- Keeps a shrunk-on pinion seated against its shaft's shoulder.
- Datum: floor of the pocket in the pinion's end. The pocket is 30 across and 10 deep, with a corner radius of 0.8.
- The pinion's 22 mm bore opens in that floor, with a keyway reaching 13.8 from the axis.
- The shaft's end lies 1 behind the floor and has an M8 thread 16 deep.
- An M8 × 20 cap screw, head 13 across, is tightened to 10 N m and pulls with about 6 kN.
- The teeth push along the shaft with up to 866 N, either way.
- 300 a year.

The screw's head is narrower than the bore, so the washer has to bridge from one to the other without dishing. That calls for a thick disc: 8 of C45. The screw then reaches 20 - 8 - 1 = 11 into the shaft, enough thread for M8, and does not touch the bottom.

An outside diameter of 28 rests on the ring of floor around the bore and stays inside the pocket's corner radius, which begins at 28.4. Since the shaft stops 1 short, the washer presses on the pinion and never on the shaft.

It is turned and parted off the bar, faced on its second side, and blackened against rust. Both faces have 0.5 chamfers, so it can go in either way round. The hole is a plain 9.

The model, in CadQuery:

```python
"""Pinion washer."""

import cadquery as cq

LEAD_IN = 0.5  # chamfer on the outer edge of both faces
CLEAR_D = {3: 3.4, 4: 4.5, 5: 5.5, 6: 6.6, 8: 9}
WASHER_D, WASHER_T = 28, 8

result = (
    cq.Workplane("XY")
    .circle(WASHER_D / 2)
    .extrude(WASHER_T)
    .edges("%CIRCLE")
    .chamfer(LEAD_IN)
    .faces(">Z")
    .workplane()
    .hole(CLEAR_D[8])
)
```
